Design the soft layer between a wearer's thigh and the rigid cuff of a walking trainer.

Cuff frame: x toward the other leg, y backward, z along the thigh, origin at the centre.

- The cuff's shell is 3 mm thick. Its mid-line runs through (−116.5, 60), (−116.5, −32), (−48, −74), (36, −74) and (84, −12), with corners rounded at 24 to 50 mm. It goes on past the first of these points by 54 mm, toward (−20, 82), and past the last by 24 mm, toward (68, 58), and ends there.
- The shell is 112 mm tall; its edges drop 0.13 mm per mm toward +x.
- Fabric bands continue the cuff behind the leg through (68, 58) and (−20, 82), and open for the leg.
- Thirteen flush screw and rivet heads lie in the shell's inner face.
- Load: 210 N between thigh and cuff, besides strap tension.
- Comes out by hand for washing, held by hook-and-loop dots.
- Yearly need: 23.

Comfort and washing ask for one soft sheet without holes. Foam, 4 mm thick, is cut flat and shaped warm over a form, so that it lies in the corners without creasing. Being unbroken, it covers all thirteen heads, and it goes in after the last screw.

It is taller than the shell: 5 mm more below and 4 mm more above. The thigh then meets foam at the rim rather than the shell's edge. Its edges follow the same slope.

Lengthwise it runs past both ends of the shell. On the inner side it continues behind the leg, under the bands, so the step at the shell's end is covered too. About 90 mm stays open at the back, where the leg enters.

CAD program (FreeCAD, mm):

```python
"""Cuff liner. Unbroken: it goes in last, over the heads."""

import math
import FreeCAD as App
import Part
from FreeCAD import Vector

CUFF_SLOPE = 0.13
CUFF = [(-116.5, -32, 30), (-48, -74, 50), (36, -74, 24), (84, -12, 30), (68, 58, 50), (-20, 82, 70), (-116.5, 60, 34)]
CUFF_H = 108
CUFF_PLATE_T = 3
LINER_T = 4


def trace(corners, closed):
    """Lines and arcs through corners (u, v) or (u, v, radius): a list of (start, heading, length, turn in radians)."""
    spots, count, bends = [complex(*c[:2]) for c in corners], len(corners), []
    for k, corner in enumerate(corners):
        before, after = spots[k] - spots[k - 1], spots[(k + 1) % count] - spots[k]
        end = not closed and k in (0, count - 1)
        turn = 0 if end else math.atan2((after / before).imag, (after / before).real)
        radius = corner[2] if len(corner) > 2 and abs(turn) > 0.002 else 0
        bends.append((radius, turn, radius * abs(math.tan(turn / 2))))
    steps = []
    for k in range(count if closed else count - 1):
        way = spots[(k + 1) % count] - spots[k]
        radius, turn, cut = bends[(k + 1) % count]
        straight, way = abs(way) - bends[k][2] - cut, way / abs(way)
        assert straight > -1e-6, f"the radii at {corners[k]} and the next corner overlap by {-straight:.2f}"
        if straight > 1e-6:
            steps.append((spots[k] + way * bends[k][2], way, straight, 0))
        if cut > 1e-9:
            steps.append((spots[(k + 1) % count] - way * cut, way, radius * abs(turn), turn))
    return steps


def on_step(step, s, right=0):
    """The point s along one step of a trace, and so far to its right."""
    start, way, length, turn = step
    swing = complex(math.cos(turn * s / length), math.sin(turn * s / length))
    spot = start + (way * (swing - 1) / 1j * length / turn if turn else way * s) - 1j * way * swing * right
    return spot.real, spot.imag


def on_trace(steps, s, right=0):
    for step in steps[:-1]:
        if s <= step[2]:
            return on_step(step, s, right)
        s -= step[2]
    return on_step(steps[-1], s, right)


def trace_edges(steps, right=0):
    spots = [[Vector(*on_step(step, step[2] * f, right), 0) for f in (0, 0.5, 1)] for step in steps]
    return [Part.Arc(a, m, b).toShape() if step[3] else Part.LineSegment(a, b).toShape() for step, (a, m, b) in zip(steps, spots)]


def inset(corners, by):
    """The corners of the outline that lies so far to the left: inside, if they run counter-clockwise."""
    spots, out = [complex(*c[:2]) for c in corners], []
    for k, corner in enumerate(corners):
        a, b = spots[k] - spots[k - 1], spots[(k + 1) % len(spots)] - spots[k]
        a, b = a / abs(a), b / abs(b)
        spot = spots[k] + 1j * (a + b) * by / (1 + (b / a).real)
        out.append((spot.real, spot.imag, max(corner[2] - math.copysign(1, (b / a).imag) * by, 0.5) if len(corner) > 2 else 0))
    return out


def beside(path, right):
    """The open path that runs so far to the right of another."""
    steps = trace(path, False)
    return [on_trace(steps, 0, right), *inset(path, -right)[1:-1], on_trace(steps, length_of(path), right)]


def toward(a, b, distance):
    way = complex(b[0] - a[0], b[1] - a[1])
    spot = complex(*a[:2]) + way / abs(way) * distance
    return spot.real, spot.imag


def length_of(path):
    return sum(step[2] for step in trace(path, False))


def band(path, inner, outer):
    """The face between two lines beside a path; outer lies to its right."""
    steps, total = trace(path, False), length_of(path)
    start, end = [
        Part.LineSegment(Vector(*on_trace(steps, s, inner), 0), Vector(*on_trace(steps, s, outer), 0)).toShape()
        for s in (0, total)
    ]
    return Part.Face(Part.Wire(trace_edges(steps, inner) + [end] + trace_edges(steps, outer)[::-1] + [start]))


def wall_along(path, inner, outer, outline):
    """A wall that stands along a path, cut square to its faces to an outline of corners (s along the path, z, radius)."""
    steps, rings = trace(path, False), []
    for t in (inner - 1, outer + 1):
        edges = []
        for step in trace(outline, True):
            count = 3 + round(step[2] / 3)
            flat = [on_step(step, step[2] * k / count) for k in range(count + 1)]
            points = [Vector(*on_trace(steps, s, t), z) for s, z in flat]
            if not step[3] and step[2] > 25 and abs(step[1].real) > 0.1:
                # only a straight stretch of the path has runs this long
                edges.append(Part.LineSegment(points[0], points[-1]).toShape())
            else:
                curve = Part.BSplineCurve()
                curve.interpolate(Points=points, Parameters=[float(k) for k in range(len(points))])
                edges.append(curve.toShape())
        rings.append(Part.Wire(edges))
    return cut_out(band(path, inner, outer), outline, Part.makeLoft(rings, False, True))


def cut_out(plan, outline, knife):
    low, high = min(c[1] for c in outline) - 5, max(c[1] for c in outline) + 5
    wall = plan.translated(Vector(0, 0, low)).extrude(Vector(0, 0, high - low))
    pieces = wall.generalFuse([knife])[0].Solids
    return min(pieces, key=lambda part: part.BoundBox.ZLength)


LINER_PATH = beside([toward(CUFF[6], CUFF[5], 60), CUFF[6], *CUFF[:5], toward(CUFF[4], CUFF[5], 37)], -(CUFF_PLATE_T + LINER_T) / 2)


def sloping(path, low, high, radius):
    """The outline of a band round the cuff that falls toward the inner side."""
    steps, total = trace(path, False), length_of(path)
    count = round(total / 22)
    stations = [0.5 + (total - 1) * k / count for k in range(count + 1)]
    # a station in the middle of a straight run is no corner
    x = [on_trace(steps, s)[0] for s in stations]
    stations = [s for k, s in enumerate(stations) if k in (0, count) or abs(x[k - 1] - 2 * x[k] + x[k + 1]) > 1e-6]
    edge = lambda z: [(s, z - CUFF_SLOPE * on_trace(steps, s)[0], radius if s in (stations[0], stations[-1]) else 60) for s in stations]
    return edge(low) + edge(high)[::-1]


liner = wall_along(LINER_PATH, -LINER_T / 2, LINER_T / 2, sloping(LINER_PATH, -CUFF_H / 2 - 7, CUFF_H / 2 + 6, 6))

result = liner
Part.show(result)
```
